Join a crossbar to a landing-gear leg, at right angles, on a drone that lands on two skids. The leg is a 31.75 mm aluminium tube that runs straight through, and it must be possible to pull it out and replace it after a hard landing. The crossbar, a 25.4 mm tube, stays with the joint for good; it ends 17.9 mm from the leg's axis and has a 3.2 mm hole in one wall, 34.9 mm from that axis, for a locating screw. The legs try to spread in a landing and load the joint with about 500 N, square to both tubes. Yearly need: 240.

The two tubes want different joints: one that opens and one that doesn't. I mill both into a single piece of 6061.

Round the leg goes a ring 42.4 mm long, bored 31.8 mm, with about 3.5 mm of wall. A keel on one side is slit 2 mm wide, and one M5 screw, 23.5 mm from the leg's axis, pinches it. Undo the screw and the leg slides out.

The crossbar is bonded into a socket 34 mm deep. Its 25.6 mm bore leaves 0.1 mm all round for the glue. The 500 N press the bar sideways on 25.4 x 34 mm of socket, which is 0.6 MPa on average. But they act at the leg's axis, 34.9 mm from the socket's middle, and so also tilt the socket on the bar with up to 17.4 N m. That brings the pressure to 4.1 MPa at the bar's end, still little for glue and aluminium. Halfway down, an M3 screw enters the hole in the tube, which sets its depth and angle while the glue cures. A 2 mm floor keeps the bar's end off the leg.

The model, in build123d:

```python
"""Leg tee."""

from build123d import *

slip, bond_gap = 0.05, 0.2  # play of a tube in a clamp, and in a bonded socket
lead = 0.5  # lead-in chamfers
mill_r = 5  # inside corners
keel_w = 16
slit_w = 2
locator_d = 3
spot_d = 6.5
spot_depth = 0.4
leg_d = 31.75
bar_d = 25.4
tee_wall, tee_floor, tee_boss = 3.5, 2, 34
clamp_screw_y, clamp_keel_y, skid_bolt_hole, skid_bolt_spot = 23.5, 29.5, 5.2, (10, 0.7)
clear = {3: 3.4, 4: 4.5, 5: 5.5, 6: 6.6, 12: 13}
X, Y, Z = Vector(1, 0, 0), Vector(0, 1, 0), Vector(0, 0, 1)
ON_BASE = (Align.CENTER, Align.CENTER, Align.MIN)
SIDES = (1, -1)


def rod(at, way, d, length, mode=Mode.ADD):
    with Locations(Plane(at, z_dir=way)):
        Cylinder(d / 2, length, align=ON_BASE, mode=mode)


def hole(at, way, d, depth, lead_in=0):
    rod(at, way, d, depth, Mode.SUBTRACT)
    if lead_in:
        with Locations(Plane(at, z_dir=way)):
            Cone(d / 2 + lead_in, d / 2, lead_in, align=ON_BASE, mode=Mode.SUBTRACT)


def locator_hole(at, way, wall):
    """Spot face and thread for a screw that pins a tube in its socket."""
    hole(at, way, spot_d, spot_depth)
    hole(at, way, locator_d, wall + 1)


def rounded(*corners, plane=Plane.XY):
    """A polygon whose corners are (u, v) or (u, v, radius)."""
    points = [c[:2] for c in corners]
    turn = sum(a[0] * b[1] - a[1] * b[0] for a, b in zip(points, points[1:] + points[:1]))
    with BuildSketch() as shape:
        Polygon(*(points if turn > 0 else points[::-1]), align=None)
        for c in corners:
            if len(c) > 2 and c[2]:
                fillet(shape.vertices().sort_by_distance((*c[:2], 0))[0], c[2])
    return plane * shape.sketch


def mirrored(*corners):
    """These corners, and their images across u = 0 in reverse."""
    return (*corners, *((-c[0], *c[1:]) for c in reversed(corners)))


def tee_sizes(through, branch):
    """Ring radius, length along the ring, boss diameter and height of its mouth."""
    boss = branch + 2 * tee_wall
    ring = max(through / 2 + tee_wall, boss / 2 + 1)
    return ring, boss + 10, boss, through / 2 + tee_floor + tee_boss


def tee_locator_z(through):
    return through / 2 + tee_floor + tee_boss / 2


def clamp_keel(section, side):
    """Adds the keel of a clamp round a leg to its section, on that side of y."""
    add(rounded((0, -keel_w / 2), (side * clamp_keel_y, -keel_w / 2, 2), (side * clamp_keel_y, keel_w / 2, 2), (0, keel_w / 2)))
    fillet([v for v in section.vertices() if abs(abs(v.Y) - keel_w / 2) < 1e-4 and leg_d / 2 < side * v.X < clamp_screw_y], mill_r)


def clamp_slit(length, side, head):
    """Bore, slit and pinch screw of that clamp; the screw's head lies on the side head of z."""
    hole(X * -length / 2, X, leg_d + slip, length, lead)
    with Locations(Y * side * clamp_keel_y):
        Box(length, 2 * clamp_keel_y, slit_w, mode=Mode.SUBTRACT)
    at = Y * side * clamp_screw_y
    hole(at + Z * head * keel_w / 2, Z * head, 9.5, keel_w)
    hole(at, Z * head, clear[5], keel_w)
    hole(at, Z * -head, 5, keel_w)


through = leg_d
branch = bar_d
clamped = True
bolted = False

ring, length, boss, mouth = tee_sizes(through, branch)
z = tee_locator_z(through)
with BuildPart() as tee:
    with BuildSketch(Plane.YZ) as section:
        Circle(ring)
        shoulder = ((ring, ring - 4, 2), (boss / 2 + 1.5, ring)) if clamped else ((ring, ring - 8, 6), (boss / 2, ring))
        add(rounded(*mirrored((ring, 0), *shoulder)))
        if clamped:
            clamp_keel(section, 1)
    extrude(amount=length / 2, both=True)
    rod((0, 0, 0), Z, boss, mouth)
    hole(Z * mouth, -Z, branch + (slip if bolted else bond_gap), tee_boss, lead)
    if clamped:
        clamp_slit(length, 1, -1)
    else:
        hole(X * -length / 2, X, through + bond_gap, length, lead)
        locator_hole(Y * ring, -Y, ring - through / 2)
    if bolted:
        hole((0, -boss, z), Y, skid_bolt_hole, 2 * boss)
        for s in SIDES:
            hole((0, s * boss / 2, z), Y * -s, *skid_bolt_spot)
    else:
        locator_hole((0, boss / 2, z), -Y, tee_wall)

result = tee.part
```
